The wiring space of a shielded patch panel needs a lid that comes off by hand. Datum: face plate's front y 0, bottom edge z 0, mid-width x 0.

It must touch the plate's bare back at y 1.5 and the tray's bare shelf at z 11.5. The tray's cheeks have inner faces at x ±219.5. Weld tabs beside them, from x ±206.5 outward, have their lower edges at z 7 and rear faces at y 3.15; the floor there, z 3.9, climbs to the shelf from y 52. Two posts with M3 threads end at z 30, at x ±212.3, y 94.3; folding scatter may shift them 0.5 front to back.

Jacks reach z 28.2, their earth springs z 28.7 at the plate, and clamps y 94. Twenty-four cables up to 8 across leave rearward along the shelf, at 16.25 pitch in three groups of eight centred at x 0 and ±137.5. Dry indoor air. We build 20,000 a year.

Two screws at the rear are enough if the front hooks in. The cover slides forward and down, one in two, until toes on its sides lie 0.15 under the weld tabs and a lip 5 high meets the plate. Dimples on the sides leave 0.1 to each cheek and centre it.

The screw slots are 4 long and 3.4 wide, so an M3 thread can sit 0.5 off either way and the lip still reaches the plate. The rear wall ends in teeth that stand on the shelf between cable notches 8.5 wide.

It carries no load beyond handling, so 0.8 mm galvanised steel will do, die-blanked and folded, with reliefs at the rear corners. These corners stay open by about 11 x 18, acceptable in dry air. Powder coat goes outside only, with screw seats and rims masked so the cover is earthed.

The part in CadQuery (millimetres):

```python
"""Cover."""

import cadquery as cq

PANEL_H = 43.6
PLATE_T = 1.5
PORTS, PORT_PITCH, ROW_PITCH = 8, 16.25, 137.5
ROW_X = [-ROW_PITCH, 0, ROW_PITCH]
PORT_X = [(i - (PORTS - 1) / 2) * PORT_PITCH for i in range(PORTS)]
CABLE_X = [row + x for row in ROW_X for x in PORT_X]
TRAY_T = 1.5
FLOOR_Z = 2.4
SHELF_Z = 11.5
DEPTH = 125.5
WELD_GAP = 0.15
WELD_Y = PLATE_T + WELD_GAP
INNER_HALF = 205.5  # the cover's lip and rear wall end here
TAB_Z = (7, 39)
SCREW_HOLE = 3.4
SLIP = 0.15
COVER_T, COVER_R, COVER_HALF, COVER_END, COVER_GAP = 0.8, 0.8, 217.5, 98, 0.8
POST_H = 20  # clinch standoff under each thumb screw
COVER_TOP = SHELF_Z - TRAY_T + POST_H + COVER_T
COVER_Y, LIP_H, FOOT_Y, CABLE_NOTCH, COVER_RELIEF = 5, 5, (40, 57), 8.5, 1.2
TOE_Y, COVER_SLOPE = 1.9, 0.5  # it slides down this slope until its lip meets the plate and its toes lie under the weld tabs
DIMPLE_D, DIMPLE_H, DIMPLE_AT = 3, 1.9, (20, 14)  # they centre it between the cheeks
TOE = [(y, TAB_Z[0] - SLIP + COVER_SLOPE * (y - WELD_Y - TRAY_T)) for y in (COVER_Y, TOE_Y)]
POST_X, POST_Y = 212.3, 94.3
POST_SLOT = 4  # the cover's slots take up the scatter of the bends between its lip and the posts
POSTS = [(-POST_X, POST_Y), (POST_X, POST_Y)]


def hood(half, top, r):
    """Block from the floor up to top, with its two upper edges that run front to back rounded."""
    return (
        cq.Workplane("XY", origin=(0, COVER_Y, foot_z))
        .box(2 * half, COVER_END - COVER_Y, top - foot_z, centered=(True, False, False))
        .edges("|Y and >Z")
        .fillet(r)
    )


def dimples(x):
    """A cone on each side, pointing outwards, with its base at x from the middle."""
    cones = [
        cq.Solid.makeCone(DIMPLE_D / 2 + DIMPLE_H, DIMPLE_D / 2, DIMPLE_H,
                          cq.Vector(side * x, *DIMPLE_AT), cq.Vector(side, 0, 0))
        for side in (-1, 1)
    ]
    return cq.Workplane("XY").newObject(cones).combine()


foot_z, skirt_z, fold = FLOOR_Z + TRAY_T, SHELF_Z + COVER_GAP, COVER_T + COVER_R
under = COVER_TOP - COVER_T

# top and sides
cover = hood(COVER_HALF, COVER_TOP, fold).cut(hood(COVER_HALF - COVER_T, under, COVER_R))

# the sides stand on the floor and clear the shelf
cover = cover.cut(
    cq.Workplane("YZ")
    .polyline([(FOOT_Y[0], foot_z), (COVER_END, foot_z), (COVER_END, skirt_z), (FOOT_Y[1], skirt_z)])
    .close()
    .extrude(COVER_HALF, both=True)
)

for x in (COVER_HALF - COVER_T, -COVER_HALF):
    cover = cover.union(
        cq.Workplane("YZ", origin=(x, 0, 0))
        .polyline([*TOE, (TOE_Y, foot_z), (COVER_Y, foot_z)])
        .close()
        .extrude(COVER_T)
    )

cover = cover.union(dimples(COVER_HALF)).cut(dimples(COVER_HALF - COVER_T))

# bend reliefs
cover = cover.cut(
    cq.Workplane("XY", origin=(0, COVER_END - fold - COVER_RELIEF, 0))
    .box(2 * (INNER_HALF + COVER_RELIEF), DEPTH, PANEL_H, centered=(True, False, False))
)

# front lip, and rear wall, whose teeth stand on the shelf
cover = cover.union(
    cq.Workplane("YZ")
    .moveTo(PLATE_T, COVER_TOP + LIP_H)
    .lineTo(PLATE_T, under + fold)
    .tangentArcPoint((fold, -fold))
    .lineTo(COVER_END - fold, under)
    .tangentArcPoint((COVER_R, -COVER_R))
    .lineTo(COVER_END - COVER_T, SHELF_Z)
    .lineTo(COVER_END, SHELF_Z)
    .lineTo(COVER_END, COVER_TOP - fold)
    .tangentArcPoint((-fold, fold))
    .lineTo(PLATE_T + fold, COVER_TOP)
    .tangentArcPoint((-COVER_R, COVER_R))
    .lineTo(PLATE_T + COVER_T, COVER_TOP + LIP_H)
    .close()
    .extrude(INNER_HALF, both=True)
)

# a notch for each cable
cover = cover.cut(
    cq.Workplane("XZ", origin=(0, COVER_END, 0))
    .pushPoints([(x, skirt_z) for x in CABLE_X])
    .slot2D(2 * CABLE_NOTCH, CABLE_NOTCH, 90)
    .extrude(COVER_T)
)

cover = cover.cut(
    cq.Workplane("XY", origin=(0, 0, COVER_TOP))
    .pushPoints(POSTS)
    .slot2D(POST_SLOT, SCREW_HOLE, 90)
    .extrude(-COVER_T)
)

result = cover
```
